When the power is off, an operator lifts a scanning platform off a patient by hand, and this part must then keep it up. It hangs from a 5 mm cross pin under the platform and passes down through a slot in a 6 mm aluminium saddle. The slot is 7 mm wide and reaches from 10 mm in front of the pin to 8 mm behind it. In normal use the saddle's top is 141 mm below the pin, and the platform must float freely 19 mm down and 8 mm up, and must not be caught before 20 mm up. Lifted higher, by up to 200 mm, it may fall back no more than 15 mm, and the part must never leave the slot.

The platform weighs 62 N. A spring 18 mm in front of the pin pushes down with 16 N, its lower end 3 mm below the pin's level. There is 10 mm of room above the pin. Gel may drip on it; two a year.

A flat ratchet bar does this with one moving piece. All its shape lies in one outline, so it is laser-cut from 4 mm stainless 304, which stands gel; only the pin's hole is reamed and the edges broken.

Twelve teeth face the rear, 15 mm apart, the first 24 mm below the saddle's top at rest. For the first 9 mm of lift only the smooth 12 mm shank lies in the slot; then the first tooth's slope starts to push the bar forward. Each tooth is flat below, to sit on the saddle behind the slot, and sloped above, to slip through on the way up. It stands out 4 mm, so 62 N presses on 4 x 4 mm with 4 MPa.

An arm to the front takes the spring, which holds the first tooth back with 16 × 18/165 = 1.7 N and the last, 330 mm below the pin, with 16 × 18/330 = 0.9 N. That is enough, as a loaded tooth sits behind the pin and the platform's weight only sets it deeper. The slot leaves 6 mm in front of the shank, enough to push the bar forward and release it. The bar ends 349 mm below the pin, so at full height it still reaches 2 mm below the saddle.

The model, in FreeCAD:

```python
"""Catch. Lies from x = 0 to its thickness, with its pin on x."""

import FreeCAD as App
import Part
from FreeCAD import Vector

RIGHT = Vector(1, 0, 0)
lead_in = 0.3
lift_range = (-45, 155)
saddle_z = 309
saddle_t = 6
saddle_top = saddle_z + saddle_t
disc_z = 480
catch_drop = 24
catch_t = 4
catch_w = 12
catch_eye = 8
catch_arm = (24, 3, 15)
catch_z, catch_reach = disc_z - catch_drop, lift_range[1] - lift_range[0] + saddle_t + 2  # its end never leaves the saddle
tooth_first, tooth_pitch, tooth_count, tooth_depth, tooth_land, tooth_ramp = 24, 15, 12, 4, 1, 7.5
catch_pin_d = 5


def plate(points):
    """A plate of the catch's thickness from its (y, z) corners."""
    corners = [Vector(0, y, z) for y, z in points]
    return Part.Face(Part.makePolygon(corners + corners[:1])).extrude(RIGHT * catch_t)


def bore(shape, point, way, d, depth):
    """A fitting hole with a lead-in, down from a point of a face whose outside looks that way."""
    hole = Part.makeCylinder(d / 2, depth, point - way * depth, way)
    mouth = Part.makeCone(d / 2, d / 2 + lead_in, lead_in, point - way * lead_in, way)
    return shape.cut(hole).cut(mouth)


catch_bore = catch_pin_d + 0.03

(arm, arm_top, arm_low), back, front, saddle = catch_arm, catch_eye, catch_eye - catch_w, saddle_top - catch_z
part = plate([(back, back), (-back, back), (-back, -arm_top), (-arm, -arm_top), (-arm, -arm_low), (front, -arm_low), (front, saddle - catch_reach), (back, saddle - catch_reach)])
part = part.makeFillet(6, [e for e in part.Edges if e.BoundBox.XLength > catch_t / 2 and e.CenterOfMass.z > 0])
part = part.makeFillet(2, [e for e in part.Edges if e.BoundBox.XLength > catch_t / 2 and e.CenterOfMass.z < 0])

tooth = plate([(0, 0), (tooth_depth, 0), (tooth_depth, tooth_land), (0, tooth_land + tooth_ramp)])
teeth = [tooth.translated(Vector(0, back, saddle - tooth_first - k * tooth_pitch)) for k in range(tooth_count)]
part = part.multiFuse(teeth).removeSplitter()

part = bore(part, Vector(catch_t, 0, 0), RIGHT, catch_bore, catch_t)

result = part
Part.show(result)
```
